The sheet cover of a benchtop instrument has to be tied to the frame inside it at four places, 800 pieces a year. At each place the inner face of the cover's side (2 mm aluminium 5052) is x = 0, and the back of a frame plate, square to it, is y = 0; the plate has an M4 thread at x = -11.5 mm. Another frame member stands at x = -20. The fitter must be able to shift the cover by 1 mm any way along the plate's face before tightening, reaching in from behind, so that a visible seam can be set even. If someone lifts the instrument by its cover, one tie may carry 35 N along the height. No fastener may show outside.

Nothing may show on the cover, so the lug is welded to its inside, and that asks for the same alloy: 5052, which also folds well. It is an angle cut and folded from 2 mm sheet, matching the wall for an even weld.

The leg is 20 mm long and 20 mm wide, enough for short welds along its edges. The foot reaches 18.5 mm from the cover, which stays clear of the frame member at 20.

The hole is 6 mm for an M4 screw, giving the 1 mm of shift each way. A 9 mm washer still covers it at the end of that shift, and it lies on flat metal, since the bend ends 4 mm from the wall. The joint then holds by friction: more than 1 kN of clamping at 0.15 gives 150 N against 35.

The part in CadQuery (millimetres):

```python
"""Shell lug. Its leg is welded to the shell's side, x = 0; its foot is screwed to the spine's back, y = 0."""

import cadquery as cq

WALL = 2  # the lug's sheet, as thick as the cover's
LUG_FOOT = 18.5
LUG_LEG = 20
LUG_LENGTH = 20
LUG_SCREW = 11.5
LUG_HOLE = 6

# The section of a folded sheet; the inside radius is one thickness.
lug = (
    cq.Workplane("XY")
    .moveTo(-LUG_FOOT, 0)
    .lineTo(-2 * WALL, 0)
    .tangentArcPoint((0, 2 * WALL), relative=False)
    .lineTo(0, LUG_LEG)
    .lineTo(-WALL, LUG_LEG)
    .lineTo(-WALL, 2 * WALL)
    .tangentArcPoint((-2 * WALL, WALL), relative=False)
    .lineTo(-LUG_FOOT, WALL)
    .close()
    .extrude(LUG_LENGTH / 2, both=True)
)

# wide, so that the seam round the screen can be set even
hole = cq.Workplane("XZ").center(-LUG_SCREW, 0).circle(LUG_HOLE / 2).extrude(-WALL)

result = lug.cut(hole)
```
